- Large gear round the vertical axis of a robot's base; it drives a reducer's hollow input sleeve.
- Datum: the sleeve's upper face, z = 0.
- Sleeve: spigot 144 mm diameter below z = 0, 11.5 long. Eight M6 threads on a 126 circle.
- Driving pinion: module 2, 30 teeth, 20°, centre distance 153 mm, face from z = −10 to 15. Ratio 4.1.
- Bearing above: 100 × 125 × 13, from z = 16 to 29.
- A fixed pipe of 88 mm diameter passes through the centre.
- Torque: 270 N m at peak, both ways; 780 rpm.
- Runs in grease.
- 1,500 a year.

A ratio of 4.1 with 30 teeth means 123 teeth, 250 mm over the tips. The teeth are 23 wide, from z = −10 to 13, inside the pinion's face. The peak tangential force is 270 / 0.123 = 2,200 N, or roughly 110 MPa at the tooth root, which case-hardened 16MnCr5 carries easily.

A 144 mm recess, 10 deep, centres the gear on the sleeve. Above it a 13 mm web takes eight M6 screws, their heads sunk 7 mm. Each carries about 540 N by friction.

The hub rises to a 100 mm journal for the bearing. Its 91 mm bore clears the pipe by 1.5 mm. As the hub is smaller than the tooth roots, the hob runs out freely. Recess and journal are ground after hardening. The flanks stay as hobbed, each tooth 0.1 mm thin for play.

The model, in CadQuery:

```python
"""Centre gear. The brief's z = 0, the sleeve's upper face, lies at z = 332 here."""

from math import acos, cos, degrees, pi, radians, sin, tan
import cadquery as cq

LEAD_IN = 0.8
MODULE, BACKLASH = 2, 0.1


def polar(r, angle):
    return r * cos(radians(angle)), r * sin(radians(angle))


def tooth_flank(module, teeth, backlash):
    """(radius, half angle of the tooth) at the root, middle and tip of a 20 degree involute."""
    pitch = module * teeth / 2
    base, root, tip = pitch * cos(radians(20)), pitch - 1.25 * module, pitch + module
    involute = lambda r: tan(acos(base / r)) - acos(base / r)
    half = lambda r: degrees((pi * module / 2 - backlash) / 2 / pitch + involute(pitch) - involute(r))
    return [(r, half(r)) for r in (root, (3 * root + 2 * tip) / 5, tip)]


def toothed(sketch, teeth):
    """The section of a spur gear, with a tooth on +x."""
    flank = tooth_flank(MODULE, teeth, BACKLASH)
    for k in range(teeth):
        a = 360 * k / teeth
        rise, fall = [polar(r, a - h) for r, h in flank], [polar(r, a + h) for r, h in flank]
        sketch = sketch.lineTo(*rise[0]) if k else sketch.moveTo(*rise[0])
        sketch = sketch.threePointArc(rise[1], rise[2]).lineTo(*fall[2]).threePointArc(fall[1], fall[0])
    return sketch.close()


B6820 = (100, 125, 13)
PIPE_D = 88
CENTRE_GEAR_TEETH = 123
CENTRE_BEARING_Z = 348


def tip_d(teeth):
    return MODULE * (teeth + 2)


z0, z1 = 322, 345
top = CENTRE_BEARING_Z + B6820[2]
tip_r = tip_d(CENTRE_GEAR_TEETH) / 2
seat_r = B6820[0] / 2
bore_r = (PIPE_D + 3) / 2

outside = [
    (tip_r - LEAD_IN, z0),
    (tip_r, z0 + LEAD_IN),
    (tip_r, z1),
    (107 / 2, z1),
    (107 / 2, CENTRE_BEARING_Z),
    (seat_r, CENTRE_BEARING_Z),
    (seat_r, top - LEAD_IN),
    (seat_r - LEAD_IN, top),
]
inside = [
    (144 / 2 + LEAD_IN, z0),
    (144 / 2, z0 + LEAD_IN),
    (144 / 2, 332),
    (bore_r, 332),
    (bore_r, top - LEAD_IN),
    (bore_r + LEAD_IN, top),
]

spur = cq.Workplane("XZ").polyline(outside + inside[::-1]).close().revolve(360, (0, 0, 0), (0, 1, 0))

gaps = toothed(cq.Workplane("XY", origin=(0, 0, z0)).circle(tip_r + 1), CENTRE_GEAR_TEETH).extrude(z1 - z0)
spur = spur.cut(gaps)

# Clearance holes for M6 cap screws, counterbored 7 deep
result = (
    spur.copyWorkplane(cq.Workplane("XY", origin=(0, 0, z1)))
    .polarArray(126 / 2, 180 / 8, 360, 8)
    .cboreHole(6.6, 10 + 2, 7)
)
```
